A frame 185 mm deep joins a server cabinet to its 110 kg rear door. This is the frame's upright on the hinge side.

Datum: x inwards from the outer face, y from the door's sealing plane towards the cabinet, z from mid-height.
- Height 1,942 mm, to match the cabinet.
- Four hinge leaves lie on the plane y = 0, each with M6 threads at x = 14, 16 mm above and below z = −709, −229, 251 and 731.
- A 35 x 4 mm backing bar is welded behind the leaves, from x = 5 to 40.
- A 12 mm foam seal sticks on y = 0, centred at x = 34.
- The shut door's casing passes at x = 48.
- The cabinet post is 48 mm wide at y = 185, with M6 nuts at x = 32, z = ±330 and ±850.
- Each hinge carries 270 N; the door's stop adds up to 5 kN.
- 1,000 a year.

The door needs a flat face for hinges and seal, the post needs another 185 mm behind it, and a wall must join the two. One folded sheet does all three: 2 mm DC01, laser cut, bent twice along its 1,942 mm, welded into the frame and powder coated.

The front lip is 42 mm wide. It has to reach past the seal, which ends at x = 40, and past the backing bar, yet stay clear of the casing at 48 mm. That leaves 6 mm. The sheet alone would be thin for the blow of the door's stop; the bar behind the lip spreads it.

The rear flange matches the post's 48 mm. Eight 6.6 mm holes at the hinges and four at the post clear M6 screws, with 0.3 mm all round to square up the door.

The model, in CadQuery:

```python
"""Hinge side."""

import cadquery as cq

HEAVY = 2
HALF = 300
HEIGHT = 1942
ADAPTER = 185
BOTTOM = 44
POST_END = 48
MID = BOTTOM + HEIGHT / 2
FRAME_X, FRAME_SCREWS = 268, (-850, -330, 330, 850)  # adapter frame to posts
HINGE_LIP = 42
HINGES = [306 + 480 * i for i in range(4)]
LEAF_X = -286
LEAF_SCREWS = (-16, 16)


def across(y):
    """The plane at y, with x to the right and z up."""
    return cq.Workplane("XZ", origin=(0, y, 0))


def holes(plane, d, places, reach=3):
    return plane.pushPoints(places).circle(d / 2).extrude(reach, both=True)


side = (
    cq.Workplane("XY")
    .polyline([
        (POST_END, ADAPTER),
        (0, ADAPTER),
        (0, 0),
        (HINGE_LIP, 0),
        (HINGE_LIP, HEAVY),
        (HEAVY, HEAVY),
        (HEAVY, ADAPTER - HEAVY),
        (POST_END, ADAPTER - HEAVY),
    ])
    .close()
    .extrude(HEIGHT / 2, both=True)
)
# inside of the bends, then outside
side = side.edges("|Z").edges(">>X[1]").fillet(HEAVY)
side = side.edges("|Z").edges("<X").fillet(2 * HEAVY)

side = side.cut(holes(across(ADAPTER), 6.6, [(HALF - FRAME_X, z) for z in FRAME_SCREWS]))
side = side.cut(holes(across(0), 6.6, [(HALF + LEAF_X, z + dz - MID) for z in HINGES for dz in LEAF_SCREWS]))

result = side
```
